- Forearm and fist of a toy robot's left arm. It goes on at the wrist and can be turned and pulled off by a child.
- Wrist: a bar 2.8 mm across, held between two prongs 5.2 mm apart. The bar's axis is the datum (z). The forearm goes on sideways and must stay at the angle it is given, against its own few grams.
- Behind the wrist (+y) it carries a soft tip, 6.6 mm across and 8.4 mm long, with a hole 3.4 mm across and 6.3 mm deep. The tip pushes on by hand.
- The fist points forward (-y).
- Put on and taken off many times, dry, up to 40 °C.
- Needed: 200,000 a year.

The wrist decides this piece. A short C-clip is stiff and strains as it snaps on, so I stand its two jaws free in a window, with a pocket 7.2 mm deep between them. They are 1.2 mm thick and 5.0 mm wide, to fit between the prongs.

On the bar each jaw is spread 0.1 mm. As a cantilever in ABS that is 3 x 2200 MPa x 1.2 x 0.1 / (2 x 7.2²) = 8 MPa, low enough to keep its grip. The lips narrow the mouth to 2.2 mm, so the arm snaps on and stays.

Arm, hand and fist are one hollow moulding, cored from below, and the web behind the jaws is cored too. Small cores in the middle of each would leave 4.2 mm of solid plastic between the web's core and the hand's, and about 3 mm at the back of the hand and in the fist, so the surface would sink there. So each core follows the outline and leaves 1.2 to 1.5 mm, and about 2 mm where walls meet. The forearm runs on into the hand, because a groove 0.6 mm wide between them would need 1.2 mm on each side, which is 3.0 mm of solid plastic again. The rib on the back of the hand, which runs on behind the web, is flat, follows the surface and stands only 0.3 mm proud: 1.3 mm beside it is 1.6 mm under it, where a round rib 1.8 mm proud would make it 3.1 mm. The peg for the soft tip is 3.8 mm across and 5.5 mm long; it stretches the 3.4 mm hole and stops short of its end. It is solid, so it will sink a little, but the tip covers it, and even 0.1 mm all round would leave 3.6 mm in the 3.4 mm hole. Grooves 0.5 mm deep mark the knuckles and leave about 1.0 mm under them.

CAD program (CadQuery, mm):

```python
"""Left forearm."""

import math
import cadquery as cq

WALL = 1.2
DRAFT = 1.0
RIB_DRAFT = 0.6
PRELOAD = 0.2  # by which a pin spreads the sprung jaws of a posed joint
BARB, SLIT = 0.3, 1.0  # each lip of a C-clip, and the slit that lets its jaws bend
LEAD_IN = 0.3
WRIST_BAR_D = 2.8
WRIST_GAP = 5.2
FOREARM = [(2.6, 18.3), (6.2, 18.3), (9.6, 10, 12), (11.4, -1.4), (11.4, -4), (6, -4), (3, -1.4), (3, 8)]  # runs on into the hand, so no groove cuts into the web
HAND = [(3, -2), (11.6, -2), (11.8, -8, 1.6), (9, -10, 1.6), (3, -8)]
FIST = [(8.4, -7.4), (8.6, -10.4, 1), (3.5, -13, 2), (-2.4, -10, 1), (-1.6, -7.4, 1)]
KNUCKLES = [(0.8, -11.5), (5.8, -11.7)]
FOREARM_HALF, HAND_HALF, FIST_HALF = 3.7, 4.4, 3.9
FOREARM_ROOM = [(4, 16.8), (5.3, 16.8), (8.4, 8.5), (9, 4.5), (4.4, 4.5)]
HAND_ROOM = [(4.4, -7.1, 0.5), (8.7, -8.5, 0.5), (10.5, -7.3, 0.5), (10.4, -3.5, 0.5), (8.7, -3.5), (7.5, -4.5), (4.4, -4.5, 0.5)]
FIST_ROOM = [(5.1, -8.7), (7.6, -9.4), (3.5, -11.3), (-0.6, -9.2), (-0.6, -8.7)]
WRIST_ROOM = [(8.6, -2.3, 0.3), (10.3, -2.3, 0.3), (9.4, 3.3, 0.3), (8.6, 3.3, 0.3)]  # cores out the web behind the jaws
WRIST_JAW_TIP, WRIST_JAW_ROOT, WRIST_JAW_HALF = -1.9, 7.4, 2.3
HAND_RIB_HALF, HAND_RIB = 1.7, [(10, 4), (11, 3), (11.7, -1.4), (11.9, -2), (12.05, -6.6), (11.2, -7.4), (10, -7.4)]  # stands 0.3 proud of forearm and hand
TIP_PEG = (4.4, 18.3)
TIP_PEG_D = 3.8
TIP_PEG_LENGTH = 5.5


def slope(angle):
    return math.tan(math.radians(angle))


def contour(outline, z, inset=0):
    """The wire of an outline of (x, y, corner radius) at height z, with every side drawn in by inset."""
    spots = [cq.Vector(p[0], p[1], z) for p in outline]
    ways = [(b - a).normalized() for a, b in zip(spots, spots[1:] + spots[:1])]
    area = sum(a.x * b.y - a.y * b.x for a, b in zip(spots, spots[1:] + spots[:1]))
    hand = math.copysign(1, area)
    ends = []
    for k, (spot, given) in enumerate(zip(spots, outline)):
        before, after = ways[k - 1], ways[k]
        bend = math.atan2(before.cross(after).z, before.dot(after))
        inward = cq.Vector(0, 0, hand).cross(before + after) * (1 / (1 + before.dot(after)))
        radius = max(given[2] - inset * math.copysign(1, bend * hand), 0.2) if given[2:] else 0
        corner = spot + inward * inset
        reach = radius * math.tan(abs(bend) / 2)
        middle = corner + (after - before).normalized() * (radius * (1 / math.cos(bend / 2) - 1))
        ends.append((corner - before * reach, middle, corner + after * reach, radius))
    edges = []
    for (first, middle, last, radius), following in zip(ends, ends[1:] + ends[:1]):
        if radius:
            edges.append(cq.Edge.makeThreePointArc(first, middle, last))
        if (following[0] - last).Length > 1e-5:
            edges.append(cq.Edge.makeLine(last, following[0]))
    return cq.Wire.assembleEdges(edges)


def skin(outline, levels):
    """Lofts an outline through levels of (height, inset)."""
    wires = [contour(outline, z, inset) for z, inset in levels]
    return cq.Workplane(obj=cq.Solid.makeLoft(wires, True))


def soft_slab(outline, half, radius, draft=DRAFT):
    """A pad that narrows both ways from the mid-plane, with both rims rounded."""
    taper = half * slope(draft)
    return skin(outline, [(-half, taper), (0, 0), (half, taper)]).faces("|Z").edges().fillet(radius)


def clip_notch(pin_d, half):
    """The eye of a C-clip, tight on its pin, with a mouth that flares toward -x and a slit behind it."""
    lip = pin_d / 2 - BARB
    length = pin_d + SLIT / 2
    flare = SLIT / 2 + length * slope(RIB_DRAFT)
    base = cq.Workplane("XY", origin=(0, 0, -half))
    eye = cq.Workplane("XY").cylinder(2 * half, (pin_d - PRELOAD) / 2)
    mouth = (
        base.polyline([
            (0, -lip), (-0.45 * pin_d, -lip), (-2.2 * pin_d, -2 * lip),
            (-2.2 * pin_d, 2 * lip), (-0.45 * pin_d, lip), (0, lip),
        ])
        .close()
        .extrude(2 * half)
    )
    slit = (
        base.polyline([(0, -flare), (length, -SLIT / 2), (length, SLIT / 2), (0, flare)])
        .close()
        .extrude(2 * half)
        .edges("|Z and >X")
        .fillet(0.45)
    )
    return eye, mouth, slit


def make_left_forearm():
    """About its clip: cored from below, with a fist in front and the peg for the rubber tip behind. The clip is the wrist: it turns stiffly on the wrist's bar."""
    part = (
        soft_slab(FOREARM, FOREARM_HALF, 1.3, 2)
        .union(soft_slab(HAND, HAND_HALF, 1.1, 2))
        .union(soft_slab(FIST, FIST_HALF, 0.7, 2))
    )
    knuckles = (
        cq.Workplane("XY", origin=(0, 0, -FIST_HALF))
        .pushPoints([(x, y - 1) for x, y in KNUCKLES])
        .slot2D(2.7, 0.7, 90)
        .extrude(2 * FIST_HALF)
    )
    part = part.cut(knuckles)

    # the jaws stand free in a window, long enough to spring back from the bar
    high, gap = WRIST_GAP / 2 - 0.1, WRIST_JAW_HALF - WALL
    side = WRIST_JAW_HALF + SLIT
    window = [(0, -side, 0.45), (WRIST_JAW_ROOT, -side, 0.45), (WRIST_JAW_ROOT, side, 0.45), (0, side, 0.45)]
    flare = 2 * high * slope(RIB_DRAFT)
    part = part.cut(skin(window, [(-2 * high, -flare), (0, 0), (2 * high, -flare)]))
    jaws = (
        cq.Workplane("XY")
        .box(WRIST_JAW_ROOT + 1 - WRIST_JAW_TIP, 2 * WRIST_JAW_HALF, 2 * high, centered=(False, True, True))
        .edges("|Z")
        .fillet(0.6)
        .translate((WRIST_JAW_TIP, 0, 0))
    )
    part = part.union(jaws)
    for tool in clip_notch(WRIST_BAR_D, WRIST_GAP):
        part = part.cut(tool)
    between = (
        cq.Workplane("XY")
        .box(WRIST_JAW_ROOT - 0.2, 2 * gap, 2 * high, centered=(False, True, True))
        .edges("|Z")
        .fillet(0.9)
    )
    part = part.cut(between)

    thumb = cq.Workplane("XY").box(5, 1.4, 3).edges("|Z").fillet(0.4).translate((1.1, -5.7, 0))
    part = part.union(thumb)

    taper, edge = HAND_RIB_HALF * slope(2), 0.2
    rib = skin(HAND_RIB, [
        (-HAND_RIB_HALF, taper + edge),
        (-HAND_RIB_HALF + edge, taper),
        (0, 0),
        (HAND_RIB_HALF - edge, taper),
        (HAND_RIB_HALF, taper + edge),
    ])
    part = part.union(rib)

    peg = (
        cq.Workplane("XZ", origin=(TIP_PEG[0], TIP_PEG[1] - 1, 0))
        .circle(TIP_PEG_D / 2)
        .extrude(-(TIP_PEG_LENGTH + 1))
        .faces(">Y")
        .edges()
        .chamfer(LEAD_IN)
    )
    part = part.union(peg)

    # each core follows the outline, so only the peg, which the tip covers, is left thick enough to sink
    for room, half in ((FOREARM_ROOM, FOREARM_HALF), (WRIST_ROOM, FOREARM_HALF), (HAND_ROOM, HAND_HALF), (FIST_ROOM, FIST_HALF)):
        top = half - WALL
        part = part.cut(skin(room, [(-HAND_HALF, 0), (top, (top + HAND_HALF) * slope(DRAFT))]))
    return part


result = make_left_forearm()
```
